Design the inner half of a drone's right aileron. It has no drive of its own: the outer half turns it through their glued joint. Distances x are outboard from the centreline.
- Runs from x 310, 1 mm clear of the wing, to the joint at x 427.
- Follows the wing's given section behind the hinge, 51 to 53 mm long.
- The outer half is an open shell there, with a 0.85 mm skin and a 1.1 mm front wall, and has at least 6 mm free inside.
- The joint passes about 16 N mm of twist from air load at 16 m/s.
- Hinge: 3.5 mm above the wing's chord line, swept 4.5° forward, with two polyester leaves 20 × 25 × 0.15 mm at x 338 and 398, half of each in this part.
- Swings 20° each way; the wing's edge is 0.8 mm ahead of the hinge line.
- Yearly need: 100, light and straight.

Two shells butted at 0.85 mm skins would leave little glue area and nothing to line them up. This half therefore ends in a solid plug that reaches 6 mm into the other. It is 0.1 mm clear of the skin on each side, enough for glue while keeping both halves in line, and it carries the 16 N mm.

The body is a closed shell in foaming PLA, with a 0.85 mm skin and 1 mm ribs at both ends. It prints standing on its inner rib with the plug on top. A 1.5 mm hole through the plug opens the closed cell into the outer half.

The front edge is 0.8 mm behind the hinge line. It has a 2.4 mm flat and then slopes back at 22° above and below, 2° more than the travel. Two pads, solid from skin to skin, hold the leaves in 0.35 mm slots, which open to 0.8 mm at the mouth so that each leaf bends freely.

The part in CadQuery (millimetres):

```python
"""Right aileron inner, in its place on the aircraft: outboard is -x, y runs aft from the nose tip, z up from the wing's chord plane."""

import math
import cadquery as cq

FAR = 1100
SKIN = 0.85
RIB = 1.0
GLUE_FIT = 0.2
WING_FOIL = ((0.024, 0.047, 0.143, 0.076, 0.053), (-0.02, -0.033, -0.029, -0.02, -0.009))
TRAILING_EDGE = 1.0
JOINT_X, ROOT_PLATE = 150, 1
ROOT_X = JOINT_X + ROOT_PLATE
BOOM_X = 309
TIP_X = 579
ROOT_CHORD, TIP_CHORD = (276, 503), (305, 462)
AILERON_X, AILERON_SEAM = (BOOM_X, 558), 427
AILERON_AT, AILERON_SWEEP, AILERON_THROW = (456, 423, 3.5), -4.5, 20
AILERON_LEAVES = (-118, -58, 72)
HINGE_GAP = 0.8
NOSE_FLAT = 1.2
LEAF_W, LEAF_L, LEAF_T = 20, 25, 0.15
LEAF_FREE, LEAF_MOUTH = 4, 0.8  # the unglued length that bends: 0.65% strain and about 2 N mm a leaf at 20 degrees
JOINER_L = 6  # a surface's inner half plugs into the outer one
X = cq.Vector(1, 0, 0)


def at_hinge(tool):
    return tool.rotate((0, 0, 0), (0, 0, 1), AILERON_SWEEP).translate(AILERON_AT)


def foil(x, front, back):
    upper, lower = ([h * (back - front) for h in side] for side in WING_FOIL)
    return (x, front, back, 0, *upper, TRAILING_EDGE / 2, *lower, -TRAILING_EDGE / 2)


def wing_row(x):
    return foil(x, *(a + (b - a) * (x - ROOT_X) / (TIP_X - ROOT_X) for a, b in zip(ROOT_CHORD, TIP_CHORD)))


def spot(row, t):
    """A point of a section: t is 0 at the leading edge, 1 at the upper and -1 at the lower trailing edge."""
    heights, t = (row[3], *(row[4:10] if t > 0 else row[10:])), abs(t)
    z = sum(math.comb(6, i) * t ** i * (1 - t) ** (6 - i) * h for i, h in enumerate(heights))
    return cq.Vector(row[0], row[1] + (row[2] - row[1]) * t * t, z)


def outline(row):
    ys = [row[1] + (row[2] - row[1]) * i * (i - 1) / 30 for i in range(7)]
    upper, lower = (
        [cq.Vector(row[0], y, z) for y, z in zip(ys, (row[3], *side))] for side in (row[4:10], row[10:])
    )
    return cq.Wire.assembleEdges([
        cq.Edge.makeBezier(upper),
        cq.Edge.makeLine(upper[-1], lower[-1]),
        cq.Edge.makeBezier(lower[::-1]),
    ])


def inset(row, wall, nose, tail):
    """The section a wall further in, from `nose` behind the leading edge to `tail` before the trailing edge."""
    chord, count = row[2] - row[1], 14
    first, last = math.sqrt(nose / chord), math.sqrt(1 - tail / chord)

    def inside(t):
        return spot(row, t) - X.cross(spot(row, t + 0.01) - spot(row, t - 0.01)).normalized() * wall

    upper, lower = ([inside(s * (first + (last - first) * k / count)) for k in range(count + 1)] for s in (1, -1))
    parameters = [float(k) for k in range(count + 1)]
    return cq.Wire.assembleEdges([
        cq.Edge.makeSpline(upper, parameters=parameters),
        cq.Edge.makeLine(upper[-1], lower[-1]),
        cq.Edge.makeSpline(lower[::-1], parameters=parameters),
        cq.Edge.makeLine(lower[0], upper[0]),
    ])


def loft(*sections):
    return cq.Workplane(obj=cq.Solid.makeLoft(list(sections), True))


def nose_wedge(y):
    """All that lies behind the nose, which is bevelled for the throw."""
    rise = 12 * math.tan(math.radians(AILERON_THROW + 2))
    points = [(y, NOSE_FLAT), (y + rise, NOSE_FLAT + 12), (100, 20), (100, -20), (y + rise, -NOSE_FLAT - 12), (y, -NOSE_FLAT)]
    return at_hinge(cq.Workplane("YZ").polyline(points).close().extrude(FAR, both=True))


def leave_pad(x, width, reach):
    """Solid round a slot at the hinge, with ends at 45 degrees."""
    points = [(x - width / 2 - reach, 0), (x - width / 2, reach), (x + width / 2, reach), (x + width / 2 + reach, 0)]
    return at_hinge(cq.Workplane("XY").polyline(points).close().extrude(FAR, both=True))


def make_left_aileron_inner():
    """The inner half of an aileron, hollow and bevelled for its throw. Its joiner is glued into the outer one."""
    span, leaves = (AILERON_X[0] + 1, AILERON_SEAM), AILERON_LEAVES[:2]

    room = loft(*(inset(wing_row(x), SKIN, 2, 11) for x in (span[0] + RIB, span[1] - RIB)))
    room = room.intersect(nose_wedge(HINGE_GAP + 1.1))
    for x in leaves:
        room = room.cut(leave_pad(x, LEAF_W + 3, LEAF_L / 2 + 1.5))
    room = max(room.solids().vals(), key=lambda s: s.Volume())

    joiner = loft(*(
        inset(wing_row(x), SKIN + GLUE_FIT / 2, 2, 16) for x in (span[1] - RIB / 2, span[1] + JOINER_L)
    )).intersect(nose_wedge(HINGE_GAP + 1.1 + GLUE_FIT))
    middle = joiner.solids().val().Center()
    breather = cq.Workplane("YZ", origin=middle.toTuple()).circle(1.5 / 2).extrude(JOINER_L, both=True)

    surface = (
        loft(*(outline(wing_row(x)) for x in span))
        .intersect(nose_wedge(HINGE_GAP))
        .cut(cq.Workplane(obj=room))
        .union(joiner)
        .cut(breather)  # breather hole
    )
    for x in leaves:
        slot = cq.Workplane("XY", origin=(x, 0, 0)).box(LEAF_W + 1, LEAF_L + 1, LEAF_T + GLUE_FIT)
        mouth = cq.Workplane("XY", origin=(x, 0, 0)).box(LEAF_W + 1, LEAF_FREE, LEAF_MOUTH)
        surface = surface.cut(at_hinge(slot)).cut(at_hinge(mouth))
    return surface


result = make_left_aileron_inner().mirror("YZ")
```
